Between the end plate of a ball screw axis and its servo motor's plate, 42 mm apart, sits a coupling 32 mm across that must be enclosed yet reachable. Both plates have a round pilot, 33.97 mm across and 2 mm high, and share four M4 screws on 56 x 26 mm around the shaft, which run from the motor's plate into threads in the end plate. The coupling's two clamp screws lie 17.5 and 32.5 mm from the end plate, 11 mm to one side of the shaft, and are turned from above; a folded guard, 68 mm wide inside, covers that opening and is held each side by an M3 screw 19 mm from the end plate and 5 mm below the shaft. The motor weighs 1.5 kg and peaks at 3.8 N m, the next structure is 35 mm below the shaft, and 300 housings a year are needed.

The housing's real task is to keep motor and screw in line. One 34 mm H7 bore runs right through and fits both pilots, so a single cut in 6061-T6 lines up the two ends. It also leaves 1 mm round the coupling.

The outside is a plain block, 68 mm wide to fill the guard, reaching 30 mm below the shaft and 21 mm above. Four 4.5 mm holes let the long M4 screws clamp motor plate, housing and end plate together, so the housing needs no threads for them.

A window, 28 mm wide and 24 mm long, opens the top into the bore. It spans 13 to 37 mm from the end plate and 14 mm either side of the shaft, so a key reaches both clamp screws. The corners have a 3.5 mm radius for the cutter. The guard's M3 threads are 6 mm deep in the sides.

The part in FreeCAD (millimetres):

```python
"""Coupling housing."""

import FreeCAD as App
import Part
from FreeCAD import Vector

PITCH = {3: 0.5, 4: 0.7, 5: 0.8, 6: 1.0}  # ISO 261 coarse
CLEARANCE = {3: 3.4, 4: 4.5, 5: 5.5, 6: 6.6, 8: 9.0}  # ISO 273 medium
RUN_OUT = 3  # pitches of drilled hole under a blind thread
LEAD_IN = 0.5


class HOUSING:
    width = 68
    below = 30
    above = 21
    length = 42
    bore = 34
    screws = (56, 26)
    window = (28, 24)
    window_at = 25
    cover = 38


WAYS = {"+X": Vector(1, 0, 0), "-X": Vector(-1, 0, 0), "+Y": Vector(0, 1, 0), "+Z": Vector(0, 0, 1)}


def rounded(box, way, radius):
    """The box with its four edges along the given way rounded."""
    edges = [e for e in box.Edges if abs(e.tangentAt(e.FirstParameter).dot(WAYS[way])) > 0.99]
    return box.makeFillet(radius, edges)


def grid(dx, dy, z, x=0, y=0):
    return [Vector(x + i * dx / 2, y + j * dy / 2, z) for i, j in ((-1, -1), (1, -1), (1, 1), (-1, 1))]


def hole(d, depth, face, at):
    """A hole whose mouth lies at the given point of a face."""
    return Part.makeCylinder(d / 2, depth, at, -WAYS[face])


def tap(size, depth, face, at):
    """A blind thread and the drilled hole under it."""
    thread = hole(size, depth, face, at)
    drilled = hole(size - PITCH[size], depth + RUN_OUT * PITCH[size], face, at)
    return thread.fuse(drilled).removeSplitter()


def housing_holes():
    h = HOUSING
    bore = hole(h.bore, h.length, "+Z", Vector(0, 0, h.length))
    lead_in = Part.makeCone(h.bore / 2, h.bore / 2 + LEAD_IN, LEAD_IN, Vector(0, 0, h.length - LEAD_IN))
    screw_holes = [hole(CLEARANCE[4], h.length, "+Z", p) for p in grid(*h.screws, h.length)]
    right_cover_screw = tap(3, 6, "+X", Vector(h.width / 2, -5, h.cover / 2))
    left_cover_screw = tap(3, 6, "-X", Vector(-h.width / 2, -5, h.cover / 2))
    return [bore, lead_in, *screw_holes, right_cover_screw, left_cover_screw]


part = Part.makeBox(HOUSING.width, HOUSING.below + HOUSING.above, HOUSING.length,
                    Vector(-HOUSING.width / 2, -HOUSING.below, 0))
part = rounded(part, "+Z", 2)
for tool in housing_holes():
    part = part.cut(tool)

# for the key of the coupling's screws
width, height = HOUSING.window
window = Part.makeBox(width, HOUSING.above, height, Vector(-width / 2, 0, HOUSING.window_at - height / 2))
part = part.cut(rounded(window, "+Y", 3.5))

result = part.removeSplitter()
Part.show(result)
```
